This cover closes a flameproof control box to IEC 60079-1 and has to withstand a 15 bar pressure test. From the centre of the joint face (x right, y up, z outward, mm), the box has a flange of 210 by 172 with R30 corners, an opening of 154 by 118, and fourteen M6 threads at (0 and ±44.5, ±75), (±87.5, ±69.5) and (±93.5, ±24). Its hinge lugs, 12 wide at x = ±67, hold 4 mm pins that reach inward to x = ±49 at y = −94.5, z = −5; the cover must open past 90° in front of a cabinet wall at z = −12. It carries a signal lamp and an isolator with M25 × 1.5 threads, labels, and three 4 mm leads clipped inside. Twenty a year, indoors.

Twenty a year suits sand casting in A356: the pattern is cheap, and little metal has to be milled away. The sides have draft, and the joint is faced.

The crown is 13 mm thick over a 148 by 112 mm recess. Pressure pushes the cover off the joint, so only the bolts hold it, on lines 187 by 150 mm apart. As a plate simply supported there, it sees about 0.4 × 1.5 × (150/13)² = 80 MPa at 15 bar. The two threaded holes can double that at their edges, to 160 MPa. Sand-cast A356 yields at about 85 MPa as cast and 165 MPa in the T6 temper, so the casting must be heat-treated to T6, and even then has little to spare. The same 13 mm gives lamp and isolator eight full threads.

A groove 3 mm wide and 1.9 mm deep holds a 2.4 mm seal. Outside it, 8.7 mm of flat joint remains to the nearest bolt hole as flame path. The flange is 10 mm thick, with spot faces under the bolt heads.

Hinge holes of 4.3 mm leave play on the pins, so the joint faces seat the cover, not the hinge. The knuckles are round behind to turn clear of the wall. Three bosses inside take the clips.

The part in FreeCAD (millimetres):

```python
"""Box cover."""

import FreeCAD as App
import Part
from FreeCAD import Vector
from math import radians, tan

UP = Vector(0, 0, 1)
DOWN = Vector(0, 0, -1)
PITCH = {2: 0.4, 3: 0.5, 4: 0.7, 5: 0.8, 6: 1, 8: 1.25, 10: 1.5, 16: 2}  # ISO metric coarse
CLEAR = {2: 2.4, 3: 3.4, 4: 4.5, 5: 5.5, 6: 6.6, 8: 9, 10: 11}  # ISO 273 medium


def corners(x, y):
    return [(x, -y), (x, y), (-x, y), (-x, -y)]


def moved(spots, x, y):
    return [(a + x, b + y) for a, b in spots]


def level(spots, z):
    return [(x, y, z) for x, y in spots]


def edges_at(shape, z):
    """The edges whose centres lie at this height."""
    return [e for e in shape.Edges if abs(e.CenterOfMass.z - z) < 1e-3]


def drill(part, d, points, depth, way=DOWN, core=0, drilled=0):
    """Cuts equal holes that start at the points and run along way.

    A core diameter gives a blind hole with a drill point below the drilled depth.
    """
    r = d / 2
    floor = [(0, -depth)]
    if core:
        floor = [(0, -drilled - core / 2 * tan(radians(31)))]
        if core < d:
            floor = [(core / 2, -depth), (core / 2, -drilled)] + floor
    profile = [Vector(x, 0, z) for x, z in [(0, 0), (r, 0), (r, -depth)] + floor]
    face = Part.Face(Part.makePolygon(profile + profile[:1]))
    cutter = face.revolve(Vector(0, 0, 0), UP, 360)
    turn = App.Rotation(UP, way * -1)
    return part.cut([cutter.transformed(App.Placement(Vector(*p), turn).toMatrix()) for p in points])


BOX_W = 210
BOX_H = 172
BOX_R = 30
FLANGE_T = 10
BOX_BOLTS = [(x, y) for y in (-75, 75) for x in (-44.5, 0, 44.5)] + corners(87.5, 69.5) + corners(93.5, 24)
TUB_W = 170
TUB_H = 134
TUB_R = 18
TUB_WALL = 8
DRAFT = 2
CROWN_W, CROWN_H, CROWN_R, CROWN_TOP, CROWN_DRAFT, RECESS = 170, 134, 14, 18, 8, 5
GASKET_W = 159
GASKET_H = 123
GASKET_R = 12.5
GROOVE_W = 3
GROOVE_DEPTH = 1.9
LID_LUG_X = 54
LUG_W = 12
LUG_END = -100
HINGE_Y = -94.5
HINGE_D = 4
LAMP_AT, SWITCH_AT, ENTRY_M = (-33, 3), (39, 3), 25
CLIP_EAR = 10
CLIP_XS, CLIP_Y, CLIP_Z = (LAMP_AT[0], SWITCH_AT[0], 67), -20, 2  # they hold the cover's three leads
CLIP_BOSSES = [(x - CLIP_EAR, CLIP_Y, CLIP_Z) for x in CLIP_XS]
WARNING_Y = -49
WARNING_PINS = [(-51.5, 0), (51.5, 0)]
DRIVE_PIN_D = 2


def slab(w, h, r, z=0):
    """The outline of a rounded rectangle."""
    arcs = [Part.makeCircle(r, Vector(sx * (w / 2 - r), sy * (h / 2 - r), z), UP, a, a + 90)
            for sx, sy, a in ((1, 1, 0), (-1, 1, 90), (-1, -1, 180), (1, -1, 270))]
    edges = []
    for arc, following in zip(arcs, arcs[1:] + arcs[:1]):
        start = arc.valueAt(arc.LastParameter)
        end = following.valueAt(following.FirstParameter)
        edges += [arc, Part.makeLine(start, end)]
    return Part.Wire(edges)


def drafted(w, h, r, z0, z1, angle):
    """A rounded block of this size at z0 that narrows toward z1."""
    lean = abs(z1 - z0) * tan(radians(angle))
    return Part.makeLoft([slab(w, h, r, z0), slab(w - 2 * lean, h - 2 * lean, r - lean, z1)], True, True)


MOUTH = (TUB_W - 2 * TUB_WALL, TUB_H - 2 * TUB_WALL, TUB_R - TUB_WALL)
KNUCKLE = 11
LID_MOUTH = (MOUTH[0] - 6, MOUTH[1] - 6, MOUTH[2] - 3)  # the crown over it is 13 thick: 80 MPa at the 15 bar of an overpressure test


def lid_room():
    room = drafted(*LID_MOUTH, 0, RECESS, CROWN_DRAFT)
    room = room.makeFillet(3, edges_at(room, RECESS))
    room = room.cut([Part.makeCone(5.5, 6.5, RECESS - CLIP_Z, Vector(*p)) for p in CLIP_BOSSES])
    # the full circles where the bosses meet the ceiling
    return room.makeFillet(2, [e for e in edges_at(room, RECESS) if len(e.Vertexes) == 1])


def knuckle_outline(x, lean, z):
    """A hinge knuckle's section, set in by lean, with its two outer corners rounded."""
    r = 2 - lean
    x0, x1 = x - LUG_W / 2 + lean, x + LUG_W / 2 - lean
    y0, y1 = HINGE_Y - KNUCKLE / 2 + lean, HINGE_Y + KNUCKLE / 2 - lean
    return Part.Wire([
        Part.makeLine(Vector(x1, y1, z), Vector(x0, y1, z)),
        Part.makeLine(Vector(x0, y1, z), Vector(x0, y0 + r, z)),
        Part.makeCircle(r, Vector(x0 + r, y0 + r, z), UP, 180, 270),
        Part.makeLine(Vector(x0 + r, y0, z), Vector(x1 - r, y0, z)),
        Part.makeCircle(r, Vector(x1 - r, y0 + r, z), UP, 270, 360),
        Part.makeLine(Vector(x1, y0 + r, z), Vector(x1, y1, z)),
    ])


def lid_casting():
    """The cover as cast."""
    lid = drafted(BOX_W, BOX_H, BOX_R, 0, FLANGE_T, DRAFT)
    lid = lid.makeFillet(2, edges_at(lid, FLANGE_T))
    lid = lid.fuse(drafted(CROWN_W, CROWN_H, CROWN_R, FLANGE_T, CROWN_TOP, CROWN_DRAFT)).removeSplitter()
    lid = lid.makeFillet(4, edges_at(lid, CROWN_TOP))
    lid = lid.makeFillet(2, [e for e in edges_at(lid, FLANGE_T)
                             if abs(e.CenterOfMass.x) < CROWN_W / 2 + 1 and abs(e.CenterOfMass.y) < CROWN_H / 2 + 1])
    lug = drafted(LUG_W, 20, 2, 0, FLANGE_T - 0.5, DRAFT)
    lid = lid.fuse([lug.translated(Vector(x, LUG_END + 10, 0)) for x in (-LID_LUG_X, LID_LUG_X)]).removeSplitter()
    lid = lid.cut(lid_room())

    lean = FLANGE_T * tan(radians(DRAFT))
    knuckles = [Part.makeLoft([knuckle_outline(x, 0, 0), knuckle_outline(x, lean, -FLANGE_T)], True, True)
                for x in (-LID_LUG_X, LID_LUG_X)]
    lid = lid.fuse(knuckles).removeSplitter()

    # the knuckles are round behind, to turn clear of the cabinet wall
    x, mid, r = -BOX_W / 2, -FLANGE_T / 2, KNUCKLE / 2
    left, right = Vector(x, HINGE_Y - r, mid), Vector(x, HINGE_Y + r, mid)
    around = Part.makePolygon([
        right,
        Vector(x, HINGE_Y + KNUCKLE, mid),
        Vector(x, HINGE_Y + KNUCKLE, mid - FLANGE_T),
        Vector(x, HINGE_Y - KNUCKLE, mid - FLANGE_T),
        Vector(x, HINGE_Y - KNUCKLE, mid),
        left,
    ])
    arc = Part.Arc(left, Vector(x, HINGE_Y, mid - r), right).toShape()
    return lid.cut(Part.Face(Part.Wire(around.Edges + [arc])).extrude(Vector(BOX_W, 0, 0)))


SPOT_DEPTH = 1.5

lid = lid_casting()
groove = Part.Face(slab(GASKET_W + GROOVE_W, GASKET_H + GROOVE_W, GASKET_R + GROOVE_W / 2)).extrude(Vector(0, 0, GROOVE_DEPTH))
island = Part.Face(slab(GASKET_W - GROOVE_W, GASKET_H - GROOVE_W, GASKET_R - GROOVE_W / 2)).extrude(Vector(0, 0, GROOVE_DEPTH))
lid = lid.cut(groove.cut(island))

# cover bolts and their spot faces
lid = drill(lid, CLEAR[6], level(BOX_BOLTS, FLANGE_T), FLANGE_T)
lid = drill(lid, 11.5, level(BOX_BOLTS, FLANGE_T), SPOT_DEPTH)
# lamp and isolator
lid = drill(lid, ENTRY_M, level([LAMP_AT, SWITCH_AT], CROWN_TOP), CROWN_TOP - RECESS)
# drive pins
lid = drill(lid, DRIVE_PIN_D, level(moved(WARNING_PINS, 0, WARNING_Y), CROWN_TOP), 5, core=DRIVE_PIN_D, drilled=5)
# clip screws
lid = drill(lid, 4, CLIP_BOSSES, 6.5, UP, core=4 - PITCH[4], drilled=6.5 + 3 * PITCH[4])
# hinge
for s in (-1, 1):
    lid = drill(lid, HINGE_D + 0.3, [(s * (LID_LUG_X + LUG_W / 2), HINGE_Y, -FLANGE_T / 2)], LUG_W, Vector(-s, 0, 0))

result = lid.removeSplitter()
Part.show(result)
```
